The turning gear under a welding table runs in grease inside a hood. I need the hood's top; 60 a year. Heights are measured down from the table's underside.

The gear's toothed rim, 344 mm across, has its top 21 mm down. Its hub, 200 mm across, rises through the hood to the table and turns with it. The pinion's axis is 207.8 mm from the gear's, and its top is also 21 mm down. The hood's wall is 4 mm steel and its upper edge is 19 mm down. Inside, it follows a 178 mm radius round the gear and a 74 mm radius round the pinion, joined by straight tangents. Clamp heads under the table need 15 mm of height above the hood. Spatter and grinding dust must stay out as far as possible, and the wall and this piece come off together.

Height decides this piece. Between the wall's edge and the clamp heads there are 4 mm, so the lid is flat 2 mm sheet, laid on the edge. That leaves 17 mm for the clamps and 2 mm above gear and pinion.

It is S235, like the wall, and is welded to it, so the hood comes off as one. The outline follows the wall's outside: 182 mm radius round the gear and 78 mm round the pinion, with straight tangents between.

The hole for the hub is 203 mm, 1.5 mm clear all round. The hub turns freely even if the welded hood sits a little off centre, and the slot is too narrow for larger spatter. Fine dust can still get in, so the grease has to be renewed. Laser cutting gives outline and hole in one go, and the lid is painted after welding.

The part in build123d (millimetres):

```python
"""Guard lid. The origin is on the gear's axis at the lid's underside, 19 mm below the table's; z runs up toward the table."""

import math
from collections import namedtuple
from build123d import *

Gear = namedtuple("Gear", "module teeth")


def polar(r, angle):
    return r * math.cos(math.radians(angle)), r * math.sin(math.radians(angle))


TABLE_GEAR = Gear(4, 84)
TURN_PINION = Gear(4, 20)
COVER_T = 2
TURN_PINION_ANGLE = -34
TURN_MESH_SET = 0.2
GUARD_R = (178, 74)
GUARD_T = 4
LID_HOLE = 203
CUT = Mode.SUBTRACT


def centres(wheel, small):
    return wheel.module * (wheel.teeth + small.teeth) / 2 - TURN_MESH_SET * (wheel is TABLE_GEAR)


TURN_PINION_AT = polar(centres(TABLE_GEAR, TURN_PINION), TURN_PINION_ANGLE)
GUARDED = [(0, 0, GUARD_R[0]), (*TURN_PINION_AT, GUARD_R[1])]


def wrapped(wheels, by, mode=Mode.ADD):
    """Sketches the area inside a band that runs anticlockwise round wheels (x, y, radius; negative outside the band), grown by so much; gives its straight runs."""
    normals = [math.degrees(math.atan2(b[1] - a[1], b[0] - a[0]) - math.acos((a[2] - b[2]) / math.dist(a[:2], b[:2]))) for a, b in zip(wheels, wheels[1:] + wheels[:1])]
    bends = [[Vector(x, y) + polar(r + by, a + f * ((b - a) % 360 - 360 * (r < 0))) for f in (0, 0.5, 1)] for (x, y, r), a, b in zip(wheels, normals[-1:] + normals, normals)]
    runs = [Edge.make_line(a[2], b[0]) for a, b in zip(bends, bends[1:] + bends[:1])]
    make_face(runs + [Edge.make_three_point_arc(*bend) for bend in bends], mode)
    return runs


with BuildPart() as lid:
    with BuildSketch():
        wrapped(GUARDED, GUARD_T)
        Circle(LID_HOLE / 2, mode=CUT)
    extrude(amount=COVER_T)

result = lid.part
```
